Two of these nuts per foot, 800 a year, hold the heel joint of a carbon prosthetic foot from below, each against a 5/16-18 bolt with 10 kN of preload. Measured up from the sole's underside, the nut passes through 12 mm reamed holes in a 7 mm sole and a 2.5 mm tongue and into a seat in the spring that ends at 17.5 mm, while the bolt's tip comes down to 2 mm; the hole's mouth is countersunk to 14 mm. The second nut's axis is 21 mm away, the rubber below can spare 4 mm, nobody can hold the nut while the bolt is tightened to 16 N m, and the pair must also keep spring and sole aligned within 0.3° in sweat and salt water.

Steel would corrode against wet carbon, so the nut is turned from Ti-6Al-4V bar, with its flats milled afterwards.

The barrel doubles as a dowel. At 11.95 mm it has 0.05 mm of play in each hole, and over the 21 mm pitch the two laminates can turn by 2 × 0.05/21 rad = 0.27°. Its length of 16.5 mm stops 1 mm short of the seat's end and gives the bolt 14.5 mm of thread.

The flange is 24 mm across and spreads 10 kN over about 270 mm², or 37 MPa on the sole. It is 3 mm thick at the barrel, where it bends most, and 1 mm at the rim. A 1 mm root radius fits in the hole's countersink.

Two flats, 20.8 mm apart, leave 0.2 mm to the neighbouring nut, so each stops the other from turning.

The model, in CadQuery:

```python
"""T-nut."""

import cadquery as cq

INCH = 25.4
HEEL_BOLT_PITCH = 21
HEEL_BOLT_D = INCH * 5 / 16
BARREL_HOLE, BARREL_PLAY, BARREL_LEAD = 12, 0.05, 0.5
NUT_LENGTH, NUT_FLANGE_D, NUT_FLANGE_T = 16.5, 24, 3
NUT_ROOT_R, NUT_RIM_T = 1, 1  # the flange meets the barrel in a radius, and thins from there to its rim
NUT_PLAY = 0.2  # the flanges bear on the sole's unbroken plies, and lie flat to flat, so that each keeps the other from turning
NUT_AF = HEEL_BOLT_PITCH - NUT_PLAY
BARREL_D = BARREL_HOLE - BARREL_PLAY

barrel, rim = BARREL_D / 2, NUT_FLANGE_D / 2
result = (
    cq.Workplane("XZ")
    .moveTo(0, -NUT_FLANGE_T)
    .lineTo(barrel, -NUT_FLANGE_T)
    .lineTo(rim, -NUT_RIM_T)
    .lineTo(rim, 0)
    .lineTo(barrel + NUT_ROOT_R, 0)
    .tangentArcPoint((barrel, NUT_ROOT_R), relative=False)
    .lineTo(barrel, NUT_LENGTH)
    .lineTo(0, NUT_LENGTH)
    .close()
    .revolve(360, (0, 0), (0, 1))
    .intersect(cq.Workplane("XY").box(NUT_AF, 2 * NUT_FLANGE_D, 2 * NUT_LENGTH))
    .faces(">Z")
    .edges()
    .chamfer(BARREL_LEAD)
    .faces(">Z")
    .workplane()
    .hole(HEEL_BOLT_D)  # 5/16-18 UNC
)
```
